Right half of a toy tricycle's cockpit. Datum: cockpit centre; x forward, y up, z right; mm.

- Left half meets it at z 0: 33 long, 20.4 high, nose tapering to 13.2. Its 3.0 pin at x −9, y −0.5 ends at z 4.3. Its 1.8 screw pilot is at x 2.4, y −0.5, for a 2.3 × 8 screw.
- Mudguard root: 2.2 plate on z 0, with eyes round pin and screw (6.1 hole). It enters the rear above y −1; its strip, 8 wide, lies above y 8.3.
- Console: x −12.1 to 10.3, 18 wide; lips 1.5 out, y 7.3 to 8.6.
- Steering mount: x 1 to 12.6, 17 wide, round back to x 0; lips 1.5 out, y −8.6 to −7.3.
- Lamp tongue: 6 wide, y −3.5 to 5.3; its hook, up to y 7.1, faces forward at x 11.4.

Front wheel top: y −13.4. Load: 50 N down on the console. 60,000 yearly.

Everything in the cockpit can be trapped by closing two halves, so this shell does the holding and only one screw is needed. It is an ABS moulding with 1.3 mm walls, parted at the joint; each neighbour's opening is half a notch in that edge.

The 50 N on the console arrives at its lips. Two bulkheads, at x −9 and 2.4, stand under them and pass the load into the side wall; the front one also stands on the mount's lip. A partition from x 11.5 to 12.9 gives the lamp hook something to pull against.

The screw's head sits deep in a 5 mm well, at z 2, so that 6 mm of thread reaches the other half. Its boss ends in a 6 mm spigot that enters the mudguard's eye. A 3.2 mm socket takes the pin.

The side also has a raised panel, a low window, a fin and half a stud under the belly, and a cross slot in the roof.

A solid fin would be 2.9 mm thick with the floor and about 4.3 at its root, over three times the wall, so it would sink and slow the moulding cycle. The floor over it is therefore left out, and the core that forms the cockpit's inside also reaches down into the fin and out to z 19, staying 1.3 mm inside its underside, ends and sloping top. A separate core under the floor would be only 2.9 − 2 × 1.3 = 0.3 mm thick at the joint. The fin's tip then stays about 2.4 mm thick at most.

CAD program (CadQuery, mm):

```python
"""Right shell."""

import math
import cadquery as cq

WALL = 1.5
DRAFT, FINE_DRAFT, SHUT_DRAFT = 1.0, 0.6, 3.0  # degrees: walls; ribs, bosses and wells; notches and window
SLIP = 0.2
LEAD = 0.3
SMALL_PEG = 3.0
CLEAR_HOLE = 2.5
RING_R = 60.0
COCKPIT = cq.Vector(93.8, 0, 54.6)
HALF_L, HALF_W, HALF_H, CORNER_R = 16.5, 17.5, 10.2, 4.0
NOSE_L, NOSE_HALF_W, NOSE_HALF_H = 4.0, 14.6, 6.6
PANEL, PANEL_AT, PANEL_TOP = (23.0, 11.0, 4.5), (-1.7, -0.5), 19.6
SCREW_AT, DOWEL_AT, TUBE_D, SCREW_SEAT, SCREW_WELL = (2.4, -0.5), (-9.0, -0.5), 7.0, 2.0, 5.0
WINDOW = (4.5, 10.8, -6.9, 11.0)  # from, to, upper edge, inner edge
CROSS_SLOT = (8.2, 11.4, 14.3)  # from, to, half width
DECK_FROM, DECK_TO, DECK_HALF, LIP, LIP_T = -12.1, 10.3, 9.0, 1.5, 1.3
SHELL_T, BULKHEADS, BULKHEAD_EDGE, PARTITION = 1.3, (DOWEL_AT[0], SCREW_AT[0]), 6.0, (11.5, 12.9)
FIN_FROM, FIN_TO, FIN_HALF, FIN_DROP, STUD_X = -16.4, -6.8, 22.3, 1.6, -13.0
BRIDGE_HALF = 5.3
TONGUE_HALF = 3.0
TONGUE_LOW = -3.5
GUARD_R = 64.7
GUARD_TURN = 13
GUARD_SWEEP_R = 15.0
GUARD_HALF = 4.0
SPINE_T = 2.2
KEEL_LOW = -1.0
SCREW_BOSS_D, TUBE_END = 6.0, (SPINE_T + SLIP) / 2
GUARD_SWEEP = ((GUARD_R + GUARD_SWEEP_R) * math.cos(math.radians(GUARD_TURN)), (GUARD_R + GUARD_SWEEP_R) * math.sin(math.radians(GUARD_TURN)))
GUARD_FOOT = RING_R + GUARD_SWEEP[1] - GUARD_SWEEP_R - COCKPIT.z
POST_X = 100.6
MOUNT_L = 11.6
MOUNT_W = 17.0
DETENT_R = 6.6


def lean(height, degrees=DRAFT):
    return abs(height) * math.tan(math.radians(degrees))


def outline(*corners):
    """A sketch through (x, y) corners; a third number rounds that corner."""
    points = [c[:2] for c in corners]
    sketch = cq.Sketch().polygon(points + points[:1])
    for x, y, radius in (c for c in corners if len(c) > 2):
        sketch = sketch.vertices(cq.selectors.NearestToPointSelector((x, y, 0))).fillet(radius).reset()
    return sketch


def oblong(x0, x1, y0, y1, radius=0):
    return outline(*[(x, y, radius) if radius else (x, y) for x, y in ((x0, y0), (x1, y0), (x1, y1), (x0, y1))])


def prism(sketch, z0, z1, draft=DRAFT):
    """The sketch at level z0, drawn to level z1 and narrowing on its way."""
    solid = cq.Workplane("XY").placeSketch(sketch).extrude(abs(z1 - z0), taper=draft)
    if z1 < z0:
        solid = solid.mirror("XY")
    return solid.translate((0, 0, z0))


def turned(*profile, at=(0, 0)):
    """Revolves a closed profile of (radius, level) corners."""
    return cq.Workplane("XZ", origin=(*at, 0)).polyline(profile).close().revolve(360, (0, 0, 0), (0, 1, 0))


def boss(d, z0, z1, draft=DRAFT, at=(0, 0)):
    return turned((0, z0), (d / 2, z0), (d / 2 - lean(z1 - z0, draft), z1), (0, z1), at=at)


def cockpit_half(wall):
    """The right half of the cockpit's body, or with wall the room inside it."""

    def section(half_w, half_h, radius):
        return outline((-half_h, 0), (half_h, 0), (half_h - lean(half_w), half_w, radius), (lean(half_w) - half_h, half_w, radius))

    full = section(HALF_W - wall, HALF_H - wall, CORNER_R - wall)
    nose = section(NOSE_HALF_W - 0.4 * wall, NOSE_HALF_H - 0.4 * wall, CORNER_R - 1 - wall)
    end, crease = HALF_L - wall, HALF_L - NOSE_L - 0.4 * wall
    sections = [sketch.moved(cq.Location(cq.Vector(0, 0, x))) for x, sketch in ((-end - 1, full), (crease, full), (end + 0.05, nose))]
    half = (
        cq.Workplane("YZ")
        .placeSketch(*sections)
        .loft(ruled=True)
        .intersect(prism(oblong(-end, end, -2 * HALF_H, 2 * HALF_H), 0, HALF_W + 1))
    )
    for x, radius in ((crease, 2.5 - wall), (-end, 1.8 - wall), (end, 1.8 - wall)):
        half = half.edges().filter(
            lambda e: e.BoundingBox().zmax > 1 and e.BoundingBox().xlen < 0.5 and abs(e.Center().x - x) < 0.5
        ).fillet(radius)
    return half


def shell_notches():
    """The halves of the openings for console, cross slot, mudguard strip, mudguard plate, lamp tongue, and the steering mount's round back and body."""
    mount, inside = POST_X - COCKPIT.x, HALF_H - SHELL_T - 0.6
    sizes = [(DECK_FROM - SLIP, DECK_TO + SLIP, inside, 2 * HALF_H, DECK_HALF + SLIP),
             (CROSS_SLOT[0] + 0.7, CROSS_SLOT[1] - 0.7, inside + 0.2, 2 * HALF_H, CROSS_SLOT[2]),
             (-2 * HALF_L, DECK_FROM + 1, GUARD_FOOT, 2 * HALF_H, GUARD_HALF + SLIP),
             (-2 * HALF_L, DECK_FROM - 2, KEEL_LOW - SLIP, GUARD_FOOT + 1, (SPINE_T + SLIP) / 2),
             (PARTITION[0] - 0.5, 2 * HALF_L, TONGUE_LOW - SLIP / 2, BRIDGE_HALF + SLIP / 2, TONGUE_HALF + SLIP / 2),
             (mount - DETENT_R - 2 * SLIP, mount, -2 * HALF_H, 1.1 - inside, MOUNT_W / 4),
             (mount - MOUNT_L / 2 - SLIP, mount + MOUNT_L / 2 + SLIP, -2 * HALF_H, 1.1 - inside, MOUNT_W / 2 + SLIP)]
    return [prism(oblong(x0, x1, y0, y1), half, 0, -SHUT_DRAFT) for x0, x1, y0, y1, half in sizes]


def shell_window():
    return prism(oblong(WINDOW[0], WINDOW[1], -2 * HALF_H, WINDOW[2]), HALF_W + 1, WINDOW[3], SHUT_DRAFT)


def lip_levels():
    """The undersides of the console's lips and of the mount's lips, from the cockpit's centre."""
    inner = HALF_H - SHELL_T - lean(DECK_HALF + LIP) - SLIP / 2
    return inner - LIP_T, -inner


def cockpit_shell():
    """What both shells have, drawn on the right one."""
    panel_x, panel_y = PANEL_AT
    length, height, radius = PANEL
    deck_lip, mount_lip = lip_levels()
    shell = cockpit_half(0).union(
        prism(oblong(panel_x - length / 2, panel_x + length / 2, panel_y - height / 2, panel_y + height / 2, radius), HALF_W, PANEL_TOP, 8)
    )
    shell = shell.faces(">Z").edges().fillet(1.9)

    # the fin, and the stud under the belly
    belly = -HALF_H - FIN_DROP
    fin = (
        cq.Workplane("YZ", origin=(FIN_FROM, 0, 0))
        .placeSketch(outline((belly, 0), (1 - HALF_H, 0), (3.4 - HALF_H, HALF_W - 1), (belly + 1.3, FIN_HALF + 0.3, 0.5), (belly + 0.25, FIN_HALF, 0.4)))
        .extrude(FIN_TO - FIN_FROM)
        .intersect(prism(oblong(FIN_FROM + 0.3, FIN_TO, -2 * HALF_H, 0), 0, FIN_HALF + 1, FINE_DRAFT))
    )
    stud = (
        cq.Workplane("XY", origin=(STUD_X, belly, 0))
        .placeSketch(outline((0, -3.4), (2.2, -3.4, 0.8), (2.2, 1), (0, 1)))
        .revolve(180, (0, 0, 0), (0, -1, 0))
    )
    shell = shell.union(fin.union(stud)).cut(cockpit_half(SHELL_T))

    # the fin has no floor over it, so that the inside's core reaches down into it
    fin_room = (
        cq.Workplane("YZ", origin=(FIN_FROM, 0, 0))
        .placeSketch(outline((belly + SHELL_T, 0), (3.4 - HALF_H, 0), (3.4 - HALF_H, HALF_W - 3.5), (belly + 1.95, 19), (belly + SHELL_T + 0.21, 19)))
        .extrude(FIN_TO - FIN_FROM)
        .intersect(prism(oblong(FIN_FROM + 0.3 + SHELL_T, FIN_TO - SHELL_T, -2 * HALF_H, 0), 0, FIN_HALF, FINE_DRAFT))
    )
    shell = shell.cut(fin_room)
    shell = shell.cut(
        prism(oblong(panel_x - length / 2 + 2, panel_x + length / 2 - 2, panel_y - height / 2 + 2, panel_y + height / 2 - 2, radius - 2),
              HALF_W - SHELL_T, PANEL_TOP - SHELL_T, 10)
    )

    low, high = mount_lip + LIP_T + SLIP / 2, deck_lip - SLIP / 2
    for x in BULKHEADS:  # they back the lips of console and mount
        shell = shell.union(prism(oblong(x - 0.6, x + 0.6, low - 0.1, high + 0.1), HALF_W - 1, BULKHEAD_EDGE, FINE_DRAFT))
        shell = shell.union(prism(oblong(x - 0.6, x + 0.6, panel_y - height / 2 + WALL, panel_y + height / 2 - WALL), PANEL_TOP - 1, HALF_W - 1, 0))

    # the partition backs the mount and holds the lamp block
    partition = prism(oblong(*PARTITION, low - 0.15, HALF_H), HALF_W, 0, FINE_DRAFT).intersect(cockpit_half(SHELL_T / 2))
    shell = (
        shell.union(partition)
        .union(boss(TUBE_D + 0.4, PANEL_TOP - 1, TUBE_END, FINE_DRAFT, at=SCREW_AT))
        .union(boss(SCREW_BOSS_D, TUBE_END, 0, 0, at=SCREW_AT))
    )
    for notch in shell_notches():
        shell = shell.cut(notch)
    return shell.cut(shell_window())


hole_r = (SMALL_PEG + SLIP) / 2
dowel_hole = turned(
    (0, TUBE_END),
    (hole_r + LEAD, TUBE_END),
    (hole_r, TUBE_END + LEAD),
    (hole_r, 5),
    (hole_r - lean(PANEL_TOP - SHELL_T - 5, FINE_DRAFT), PANEL_TOP - SHELL_T),
    (0, PANEL_TOP - SHELL_T),
    at=DOWEL_AT,
)

result = (
    cockpit_shell()
    .cut(boss(SCREW_WELL, PANEL_TOP, SCREW_SEAT, FINE_DRAFT, at=SCREW_AT))
    .cut(boss(CLEAR_HOLE, 0, SCREW_SEAT, 0, at=SCREW_AT))
    .union(boss(SMALL_PEG + 2 * WALL, PANEL_TOP - 1, TUBE_END, FINE_DRAFT, at=DOWEL_AT))
    .cut(dowel_hole)
)
```
